The open ends of a drone's carbon skids need closing against mud and water, and their cut edges need covering. Each skid is a tube 12 mm outside and 10 mm inside. A foam sleeve is stretched over it from the end and reaches 3 mm past the tube's end face, so whatever closes the tube must let the sleeve slide over and should end flush with it. The closure stays in for good. It sees sun, rain and knocks from stones, but no steady load. We need 400 a year.

ASA stands sunlight and turns cleanly from rod, and a simple round part at 400 a year does not justify a mould. The head is 12 mm across, the same as the tube, so the foam slides over without catching; its 3 mm thickness brings it flush with the sleeve and covers the tube's cut edge.

The shank is 9.8 mm across, leaving 0.1 mm all round for glue, and 10 mm long, about its own diameter, so that it starts straight. A 0.5 mm chamfer leads it in. Every diameter is reached from one end, so the plug is finished in one chucking and parted off at the other.

The model, in build123d:

```python
"""Skid plug."""

from build123d import *

LEAD_IN = 0.5
SKID_D = 12
LEG_WALL = 1
PLUG_HEAD, PLUG_L, PLUG_D = 3, 10, SKID_D - 2 * LEG_WALL - 0.2
profile = [(0, -PLUG_L), (PLUG_D - 2 * LEAD_IN, -PLUG_L), (PLUG_D, LEAD_IN - PLUG_L), (PLUG_D, 0), (SKID_D, 0), (SKID_D, PLUG_HEAD), (0, PLUG_HEAD)]

with BuildPart() as part:
    with BuildSketch(Plane.XZ):
        with BuildLine():
            Polyline(*[(d / 2, z) for d, z in profile], close=True)
        make_face()
    revolve(axis=Axis.Z)

result = part.part
```
